- Sleeve between a tool head and the top rod of its pole. The rod comes off every day; the head stays on.
- z = 0 is the joint with the rod's fitting, z upward to the head.
- Rod's fitting: 36 mm outside, chrome-plated aluminium, with an M32 x 1.5 male thread up to z 14 and a 29.6 mm nose up to z 32.5.
- Head's spigot: 30.45 mm, from z 35.5 to 61.5, where the head's beam, which stands out behind the spigot, stops the sleeve. It has M4 threads at z 48.5, 14° and 194° from the front.
- An electrical socket, 14 mm across, stands down from the spigot to z 33.5.
- Bending at the joint: 100 N at 490 mm, 49 N·m.
- Rain, grit, gloved hands.
- Make 1,000 a year.

A thread that is opened daily in grit, aluminium on aluminium, would gall. Chrome plating keeps the bare metals apart, but the rod's fitting is chromed too, and dry chrome seizes on chrome. So the thread must also be greased, and wiped and greased afresh when grit gets in. That lets me stay with light 6061 turned from tube.

One bore of 30.5 mm runs through. It gives the spigot 0.05 mm of play and clears the fitting's nose and the electrical socket. The lower end is threaded M32 x 1.5 for 16 mm, 2 mm more than the male thread, so the faces meet before the thread runs out.

At the thread the wall is only 2 mm, between 36 and 32 mm. Its section modulus is 1,720 mm³, so 49 N·m gives 28 MPa, which is low for this alloy.

Outside it is 36 mm, flush with the rod's fitting, and 61.5 mm long from joint to shoulder. Two 4.5 mm cross holes take the M4 screws that hold it on the spigot. A 0.5 mm chamfer at the upper mouth leads the spigot in.

The part in build123d (millimetres):

```python
"""Socket. Slides over the head's spigot with 0.05 of play, which its two screws draw shut; the rod's fitting screws into its lower end."""

import math
from build123d import *

def tan(degrees):
    return math.tan(math.radians(degrees))


NECK_Y = -226
M4_CLEAR = 4.5
LEAD_IN = 0.3
REACH = 20
SLEEVE_D, SLEEVE_L, SLEEVE_BORE = 36, 61.5, 30.5
THREAD_D = 32
THREAD_L = 14
SEAM_Y = NECK_Y - SLEEVE_L
SOCKET_SCREW = (-239, 14)
BACK = Rot(90, 0, 0)
FLIP = Rot(180, 0, 0)


def section(points):
    """Half of a round piece, as (radius, z)."""
    with BuildSketch(Plane.XZ) as half:
        Polygon(*points, align=None)
    return half.sketch


def bore(place, d, depth, point=True, lead=0):
    """A drilled hole from the place down its Z, with the drill's point and a lead-in."""
    mouth = [(d / 2 + lead, 0), (d / 2, -lead)] if lead else [(d / 2, 0)]
    with BuildPart(mode=Mode.PRIVATE) as hole:
        revolve(section([(0, 0), *mouth, (d / 2, -depth), (0, -depth - point * d / 2 / tan(70))]), Axis.Z)
    add(place * hole.part, mode=Mode.SUBTRACT)


def cross(z, turn=0):
    """The place of a hole across a round piece, from its -Y side turned about its axis."""
    return Rot(0, 0, turn) * Pos(0, -REACH, z) * BACK


def radial(z, degrees):
    return [cross(z, degrees + turn) for turn in (0, 180)]


SLEEVE_R, EDGE, MOUTH, SOCKET_THREAD_L = SLEEVE_D / 2, 0.4, 0.5, THREAD_L + 2

with BuildPart() as socket:
    revolve(section([(0, 0), (SLEEVE_R - EDGE, 0), (SLEEVE_R, EDGE), (SLEEVE_R, SLEEVE_L - EDGE), (SLEEVE_R - EDGE, SLEEVE_L), (0, SLEEVE_L)]), Axis.Z)
    bore(Pos(0, 0, SLEEVE_L), SLEEVE_BORE, SLEEVE_L, lead=MOUTH)
    bore(FLIP, THREAD_D, SOCKET_THREAD_L, point=False, lead=LEAD_IN)
    for place in radial(SOCKET_SCREW[0] - SEAM_Y, SOCKET_SCREW[1]):
        bore(place, M4_CLEAR, 8)

result = socket.part
```
